A glass screen on a robot has a hollow steel upright, the spine, along its rear edge. An angle already holds the spine's right side. Please design the support for its left side.

Datum: the floor at the middle of the base, x left, y to the rear. The spine's left face is at x 62.5, from y 325 to 376, and starts at z 268. Two M8 bolts pass through it at y 359, z 287 and 325. The top plate is at z 242, with M6 threads at (88, 250), (88, 330), (148, 302) and (148, 330). The spine may be up to 0.5 mm narrow, so the sleeves inside it, which keep the bolts from crushing it, are 0.7 mm short. Its bolts are tightened first, and draw its left face in by up to 0.7 mm.

A fan begins at x 163, the spine's cover at z 345. The body shell's flange lies on the top plate from y 347 to the rear, up to z 248. Someone pushing the robot by the spine loads this side with 550 N, up or down. 200 a year.

The bolts sit behind the rearmost screws and above the plate, so the part is an angle with a wing: 4 mm S235, laser cut, folded once and powder coated.

The foot lies on the top plate from y 236 to 344 and reaches out to x 161, short of the fan. The upright stands against the spine's face. Its wing runs back to y 373 and up to z 341, under the cover, and carries two 9 mm holes for the M8 bolts.

Tightening those bolts pulls the part up to 0.7 mm to the right, along with the spine's face. The foot's four holes are therefore slots that give 1 mm each way across the robot, and its screws are tightened last, without bending anything.

The 550 N act at the bolts, 23.5 mm beside the first row of screws and 29 mm behind its rear screw. Pulled up, that screw takes as much as 550 x 109 / 80 = 750 N. If only the rear half of the foot bends there, 54 mm less a slot, that makes 17,600 / 126 = 140 MPa. S235 yields at 235 MPa, so the foot holds.

The part in build123d (millimetres):

```python
"""Spine bracket."""

import math
from build123d import *

SEAM = 245
WALL = 3
SPINE_Y = (319, 376)
SPINE_X = 62.5
SPINE_FOOT = 268
COVER_FOOT = 345
FOOT_T = 4
SPINE_BOLTS = [(359, 287), (359, 325)]
BRACKET_Y, BRACKET_SCREWS = (236, 344), [(88, 250), (88, 330), (148, 302), (148, 330)]
BRACKET_SLIDE = 1
TOP = SEAM - WALL
CLEAR = {3: 3.4, 4: 4.5, 5: 5.5, 6: 6.6, 8: 9, 10: 11}


def level(z):
    return Plane.XY.offset(z)


def lengthwise(x):
    return Plane.YZ.offset(x)


def across(y):
    return Plane.XZ.offset(-y)


def path(points, closed=False):
    """Straight lines through (u, v), rounded at each (u, v, radius)."""
    spots, bends = [Vector(p[0], p[1]) for p in points], []
    for k, p in enumerate(spots):
        if len(points[k]) < 3:
            bends.append([p])
            continue
        r, a, b = points[k][2], (spots[k - 1] - p).normalized(), (spots[(k + 1) % len(spots)] - p).normalized()
        half = math.radians(a.get_angle(b)) / 2
        bends.append([p + a * (r / math.tan(half)), p + (a + b).normalized() * (r / math.sin(half) - r), p + b * (r / math.tan(half))])
    edges = []
    for k, bend in enumerate(bends):
        if len(bend) == 3:
            edges.append(Edge.make_three_point_arc(*bend))
        if closed or k < len(bends) - 1:
            edges.append(Edge.make_line(bend[-1], bends[(k + 1) % len(bends)][0]))
    return Wire(edges)


def outline(*points):
    return Face(path(points, closed=True))


def beside(points, gap):
    """The path that runs a gap to the left of this one; a list gives each line its own gap."""
    spots = [Vector(p[0], p[1]) for p in points]
    ways = [(b - a).normalized() for a, b in zip(spots, spots[1:])]
    gaps = gap if isinstance(gap, list) else [gap] * len(ways)
    ends = [(spots[k].X - ways[k].Y * gaps[k], spots[k].Y + ways[k].X * gaps[k]) for k in (0, -1)]
    corners = []
    for k in range(1, len(ways)):
        turn = ways[k - 1].cross(ways[k]).Z
        p = spots[k] + (ways[k] * gaps[k - 1] - ways[k - 1] * gaps[k]) / turn
        corners.append((p.X, p.Y, points[k][2] - math.copysign(min(gaps[k - 1 : k + 1], key=abs), turn * gaps[k])))
    return [ends[0], *corners, ends[1]]


def strip(points, t):
    """The section of bent sheet that lies to the left of the points. A corner without a radius has one thickness inside."""
    points = list(points)
    for k in range(1, len(points) - 1):
        a, b, c = (Vector(*p[:2]) for p in points[k - 1 : k + 2])
        if len(points[k]) < 3:
            points[k] = (*points[k], 2 * t if (b - a).cross(c - b).Z > 0 else t)
    return outline(*points, *beside(points, t)[::-1])


def pegs(plane, points, d, height, mode=Mode.ADD):
    with Locations(*[plane.location * Pos(*p) for p in points]):
        Cylinder(d / 2, abs(height), align=(Align.CENTER, Align.CENTER, Align.MIN if height > 0 else Align.MAX), mode=mode)


def holes(plane, points, d, depth):
    """Holes that enter at the plane and run against its normal."""
    pegs(plane, points, d, -depth, Mode.SUBTRACT)


y0, y1 = BRACKET_Y
with BuildPart() as bracket:
    with BuildSketch(across(y1)):
        add(strip([(SPINE_X, SPINE_FOOT), (SPINE_X, TOP), (BRACKET_SCREWS[-1][0] + 13, TOP)], FOOT_T))
    extrude(amount=y1 - y0)
    with BuildSketch(lengthwise(SPINE_X)):
        add(outline((y0, SPINE_FOOT), (SPINE_Y[1] - 3, SPINE_FOOT), (SPINE_Y[1] - 3, COVER_FOOT - 4, 4), (SPINE_Y[0], COVER_FOOT - 4, 10)))
    extrude(amount=FOOT_T)
    holes(lengthwise(SPINE_X + FOOT_T), SPINE_BOLTS, CLEAR[8], FOOT_T)
    with BuildSketch(level(TOP)), Locations(*BRACKET_SCREWS):
        SlotOverall(CLEAR[6] + 2 * BRACKET_SLIDE, CLEAR[6])
    extrude(amount=FOOT_T, mode=Mode.SUBTRACT)

result = bracket.part
```
